- Closes the front of a control box with mains inside, and carries the operator's controls.
- Datum: outer face, middle of the box's floor line; x right as seen from outside, z up, mm.
- Box: 284 between its side plates, 200 from floor to lid. The side plates stay loose until the panel is in, and then close on it. M4 countersunk screws come through the 8 mm sides, 14 behind the outer face, at z 30 and 150.
- 22 mm fittings, 29 across on the panel, at z 150: stop button x -62, start button x -18, ports x 45, 80, 115.
- Guard socket, M16, at (-105,150). Earth stud, M4, at (22,120).
- A 120 mm fan blows in at the rear. The air leaves here and needs at least 60 cm² of opening that keeps fingers out.
- Load: a hand striking the stop button.
- Dusty workshop, 10 to 35 °C.
- 120 a year.

Laser-cut sheet needs no tool at 120 a year, and all openings come in one cut. I use 1.5 mm steel, powder coated, with 22 mm flanges at both sides and a shorter one along the top. They stiffen the panel against a blow on the stop button.

Clinch nuts in the side flanges take the M4 screws, because 1.5 mm of sheet is too thin for a thread. The panel stops 0.5 mm short of floor and lid.

The vents are 28 slots of 50 x 5 mm in four columns, about 68 cm² in all. At 5 mm wide they keep fingers out. They fill the area below the row of controls, from z 30 to 100.

The vents' outer edges and the lower edge are rounded 0.3 mm by brushing, since hands meet them.

CAD program (CadQuery, mm):

```python
"""Front panel."""

import cadquery as cq

CLINCH = {3: (4.2, 6.3, 1.5), 4: (5.4, 7.9, 2)}  # self-clinching nut: hole, body, height
EDGE_ROUND = 0.3  # on the brushed edges
FRAME_W = 300
BOX_H = 200
SIDE_T = 8
SHEET_T = 1.5
PANEL_W = FRAME_W - 2 * SIDE_T
PANEL_FLANGE, PANEL_SCREW_IN, PANEL_SCREWS = 22, 14, (30, 150)
PANEL_GAP = 0.5  # above and below a panel
FRONT_EARTH_AT = (22, 120)
STOP_AT = (-62, 150)
START_AT = (-18, 150)
PORTS = {"network": (45, 150), "usb": (80, 150), "display": (115, 150)}  # for teaching, jogging and alarms with the lid on
GUARD_SOCKET_AT = (-105, 150)
GUARD_SOCKET_THREAD = 16
BUTTON_HOLE = 22.5
VENT = (50, 5)
VENT_PITCH = (60, 11)
VENT_COUNT = (4, 7)
VENT_AT = (0, 65)


def block(width, depth, height, y, z, bends, radius):
    """A block centred on x, from y and z upward, with its bend edges rounded."""
    return (
        cq.Workplane("XY", origin=(0, y, z))
        .box(width, depth, height, centered=(True, False, False))
        .edges(bends)
        .fillet(radius)
    )


def panel_pan():
    """A panel with its outer face on y = 0 and flanges toward +y at both sides and the top."""
    corner = 3 * SHEET_T
    top = BOX_H - PANEL_GAP

    height = top - corner - PANEL_GAP
    bends = "|Z and <Y"
    sides = block(PANEL_W, PANEL_FLANGE, height, 0, PANEL_GAP, bends, 2 * SHEET_T).cut(
        block(PANEL_W - 2 * SHEET_T, PANEL_FLANGE, height, SHEET_T, PANEL_GAP, bends, SHEET_T)
    )

    width, depth, low = PANEL_W - 2 * corner, PANEL_FLANGE - 8, top - 3 * corner
    bend = "|X and <Y and >Z"
    lip = block(width, depth, 3 * corner, 0, low, bend, 2 * SHEET_T).cut(
        block(width, depth, 3 * corner - SHEET_T, SHEET_T, low, bend, SHEET_T)
    )

    return (
        sides.union(lip)
        .copyWorkplane(cq.Workplane("YZ", origin=(-PANEL_W / 2, 0, 0)))
        .pushPoints([(PANEL_SCREW_IN, z) for z in PANEL_SCREWS])
        .circle(CLINCH[4][0] / 2)
        .cutBlind(PANEL_W)
    )


def through_panel(panel, points, d):
    return panel.copyWorkplane(cq.Workplane("XZ")).pushPoints(points).circle(d / 2).cutBlind(-SHEET_T)


panel = panel_pan()
panel = through_panel(panel, [STOP_AT, START_AT, *PORTS.values()], BUTTON_HOLE)
panel = through_panel(panel, [GUARD_SOCKET_AT], GUARD_SOCKET_THREAD + 0.5)
panel = through_panel(panel, [FRONT_EARTH_AT], 4)
panel = (
    panel.copyWorkplane(cq.Workplane("XZ", origin=(VENT_AT[0], 0, VENT_AT[1])))
    .rarray(*VENT_PITCH, *VENT_COUNT)
    .slot2D(*VENT)
    .cutBlind(-SHEET_T)
)

# the vents and the bottom edge of the outer face
panel = (
    panel.faces("<Y")
    .edges(cq.selectors.BoxSelector((-120, -1, 0), (120, 1, 105)))
    .fillet(EDGE_ROUND)
)

result = panel
```
